A holding brake's disc has to slide along the motor shaft yet hold it against turning. This hub joins the two. Take its front end as z = 0.

The shaft seat is 49.97 across, with a collar of 58 at z = 22 and a retaining ring in front of z = 0. A key 8 × 7 × 20 sits 4 deep in the shaft. The disc is 2.8 thick, at z = 6.7 to 9.5, and creeps toward the rear as its lining wears. It has internal teeth: 38, module 2, 20° pressure angle, cut with 0.4 of play. A steel armature with an 84 bore stands still round the hub's front end.

The torque is 54 N m in either direction, mostly at rest. Friction dust is present, oil is not. Make 3,000 a year.

Teeth all round spread the load so thinly that a 2.8 mm disc can carry it. At the 38 mm pitch radius, 54 N m is 1.4 kN. Even if only a quarter of the teeth bear, the pressure is about 15 MPa, so the disc slides without digging in.

The key is loaded harder: 54 / 0.025 = 2.2 kN on roughly 3 × 12 mm, or 60 MPa. C45 takes that without hardening. The blank is turned from hollow bar, the keyway broached and the teeth hobbed straight through, which leaves the disc free to travel.

The tips are 80 across and clear the armature by 2 all round. Between keyway and tooth root about 7 mm of steel remains. The full length of 22 fills the space between ring and collar, so no spacer is needed. Chamfers of 0.8 at the tips lead the disc on. Blackening without oil slows rust only a little, and does nothing against wear of the teeth.

The part in FreeCAD (millimetres):

```python
"""Brake hub."""

import math
import FreeCAD as App
import Part
from FreeCAD import Vector

CORE_BORE = 50
HUB_KEY = (8, 7, 20, 4)
HUB_L = 22
MODULE = 2
HUB_TEETH = 38


def polar(r, angle):
    return Vector(r * math.cos(math.radians(angle)), r * math.sin(math.radians(angle)), 0)


def chamfered(points):
    """Breaks each corner that is given as (r, z, chamfer)."""
    out = []
    for k, (r, z, *size) in enumerate(points):
        if not size:
            out.append((r, z))
            continue
        for r1, z1, *_ in (points[k - 1], points[(k + 1) % len(points)]):
            share = size[0] / math.hypot(r1 - r, z1 - z)
            out.append((r + (r1 - r) * share, z + (z1 - z) * share))
    return out


def section(points):
    """Half the section of a round piece, as (r, z)."""
    return Part.Face(Part.makePolygon([Vector(r, 0, z) for r, z in points + points[:1]]))


def keyway_top(key):
    return CORE_BORE / 2 + key[1] - key[3] + 0.3


def toothed_outline(root, tip, backlash):
    """Involute teeth of 20 degrees, one of them on the x axis; backlash widens them."""
    pitch = MODULE * HUB_TEETH / 2
    base = pitch * math.cos(math.radians(20))
    involute = lambda r: math.tan(math.acos(base / r)) - math.acos(base / r)
    half = lambda r: math.degrees((math.pi * MODULE / 2 + backlash) / 2 / pitch + involute(pitch) - involute(r))
    foot, step = max(root, pitch - 0.9 * MODULE), 360 / HUB_TEETH
    flank = (foot, (foot + tip) / 2, tip)
    edges = []
    for a in (k * step for k in range(HUB_TEETH)):
        for arc in (
            [polar(r, a - half(r)) for r in flank],
            [polar(tip, a - half(tip)), polar(tip, a), polar(tip, a + half(tip))],
            [polar(r, a + half(r)) for r in reversed(flank)],
            [polar(foot, a + half(foot)), polar(root, a + step / 2), polar(foot, a + step - half(foot))],
        ):
            edges.append(Part.Arc(*arc).toShape())
    return Part.Face(Part.Wire(edges))


HUB_TIP_R = MODULE * (HUB_TEETH + 2) / 2
HUB_BLANK = chamfered([(HUB_TIP_R, 0, 0.8), (HUB_TIP_R, HUB_L, 0.8), (CORE_BORE / 2, HUB_L, 0.8), (CORE_BORE / 2, 0, 0.5)])

# Half a tooth of turn puts the seam of the blank in a tooth gap and in the keyway
profile = section(HUB_BLANK).rotated(Vector(0, 0, 0), Vector(0, 0, 1), 180 / HUB_TEETH)
hub = profile.revolve(Vector(0, 0, 0), Vector(0, 0, 1), 360)
teeth = toothed_outline(HUB_TIP_R - 2.25 * MODULE, HUB_TIP_R + 0.2, 0).extrude(Vector(0, 0, HUB_L))
hub = hub.common(teeth)
hub = hub.cut(Part.makeBox(keyway_top(HUB_KEY), HUB_KEY[0], HUB_L, Vector(0, -HUB_KEY[0] / 2, 0)))

result = hub
Part.show(result)
```
